The tail of our hand-launched aircraft plugs into its nylon body, and this part receives it.

Datum: the socket's inner end, on the boom axis. The tail's plug, of bare 6061 aluminium, is 23.94 mm in diameter and enters 60 mm. It bears over its first 8 mm and its last 20 mm. Two M3 screws enter it from left and right, 46 mm from the datum. An 8 mm electrical coupler with a 2 mm peg at 6.5 mm radius mounts at the inner end and must mate blind. A 3 mm pin at 7.2 mm radius, straight above the axis and opposite the peg, has to align the tail before the contacts meet.

Outside, the body is 29.3 mm wide at the mouth and needs 1 mm of skin. A hard landing bends the joint with an estimated 102 N m. Crews plug it together daily, in dust and rain. 60 a year.

A sliding fit used every day would wear in nylon, so the body gets a metal liner, turned from 6061 and bonded in. Bare, it would still gall on the plug, which is bare 6061 too, and dust would speed that. So the liner is hard anodised 0.025 mm thick, with the aligning pin's hole masked, and the plug's designer is asked to have the plug anodised alike. That closes the bore by 0.025 mm and swells the plug as much, which would leave only 0.01 mm of their 0.06 mm of play. So the bore is turned to 24.025 mm, and the plug's designer is asked to turn the plug to 23.915 mm, and to mask its threads and its 2.02 mm cross hole, which takes a 2 mm pin.

Once anodised, the bore is 24 mm by 60 deep, which gives the anodised plug 0.06 mm of play. A short flare to 25 mm across leads it in. Outside it is 27 mm: a 1.5 mm wall that still leaves the body just over 1 mm of skin with the glue.

The plug's two bearing lands are 46 mm apart between centres, so 102 N m becomes 102 / 0.046 = 2.2 kN at each. On the shorter land that is about 12 MPa, easy for aluminium, and the long outside spreads it into the nylon.

The inner end is a 4 mm floor with an 8.1 mm hole for the coupler, a 2.1 mm hole for its peg and a close 3.02 mm hole for the aligning pin. All lie in one floor, so pin and contacts agree. A 3.4 mm cross hole passes the screws.

The part in build123d (millimetres):

```python
"""Boom socket. z = 0 is the floor's face inside the bore, and z runs aft to the mouth; x points to starboard and y up.
So AFT below, which is +x, points to starboard in the aircraft, and DOWN, which is -z, points forward."""

from build123d import *

AFT = (1, 0, 0)
DOWN = (0, 0, -1)
BASE = (Align.CENTER, Align.CENTER, Align.MIN)
GLUE = 0.1  # bond line
CLEAR = {2: 2.3, 2.5: 2.8, 3: 3.4, 4: 4.5}  # clearance holes
RETAINER = 0.02  # play of the aligning pin in its hole, filled with retaining compound
BOOM_D = 24
HARD_COAT = 0.025  # thickness of the hard anodising; half of it grows out of each wall, so it closes the bore by as much
SOCKET_BORE = BOOM_D + HARD_COAT  # as turned, before anodising
SOCKET_D = 27
SOCKET_DEEP = 60
SOCKET_FLOOR = 4
SOCKET_KEY_R = 7.2
SOCKET_SCREW = 46
BOOM_PLUG_D, BOOM_PEG_R, BOOM_PEG_D = 8, 6.5, 2


def facing(at, way, across=None):
    return Location(Plane(at, x_dir=across, z_dir=way))


def boss(at, way, d, length, mode=Mode.ADD):
    with Locations(facing(at, way)):
        Cylinder(d / 2, length, align=BASE, mode=mode)


def bore(at, way, d, length):
    boss(at, way, d, length, Mode.SUBTRACT)


def turned(profile):
    """The half section of a round piece, from (diameter, z) corners."""
    with BuildSketch(Plane.XZ) as half:
        Polygon(*[(d / 2, z) for d, z in profile], align=None)
    return half.sketch


BOOM_PLUG_HOLE = BOOM_PLUG_D + GLUE
BOOM_PEG_HOLE = BOOM_PEG_D + GLUE
SOCKET_PROFILE = [(BOOM_PLUG_HOLE, -SOCKET_FLOOR), (SOCKET_D, -SOCKET_FLOOR), (SOCKET_D, SOCKET_DEEP), (BOOM_D + 1, SOCKET_DEEP), (SOCKET_BORE, SOCKET_DEEP - 0.5), (SOCKET_BORE, 0), (BOOM_PLUG_HOLE, 0)]

with BuildPart() as socket:
    revolve(turned(SOCKET_PROFILE), Axis.Z)
    bore((0, SOCKET_KEY_R, 0), DOWN, 3 + RETAINER, SOCKET_FLOOR)  # for the pin that aligns the tail before the contacts meet; masked from the anodising
    bore((0, -BOOM_PEG_R, 0), DOWN, BOOM_PEG_HOLE, SOCKET_FLOOR)  # the coupler's peg sets its contacts to that pin
    bore((-SOCKET_D, 0, SOCKET_SCREW), AFT, CLEAR[3], 2 * SOCKET_D)

result = socket.part
```
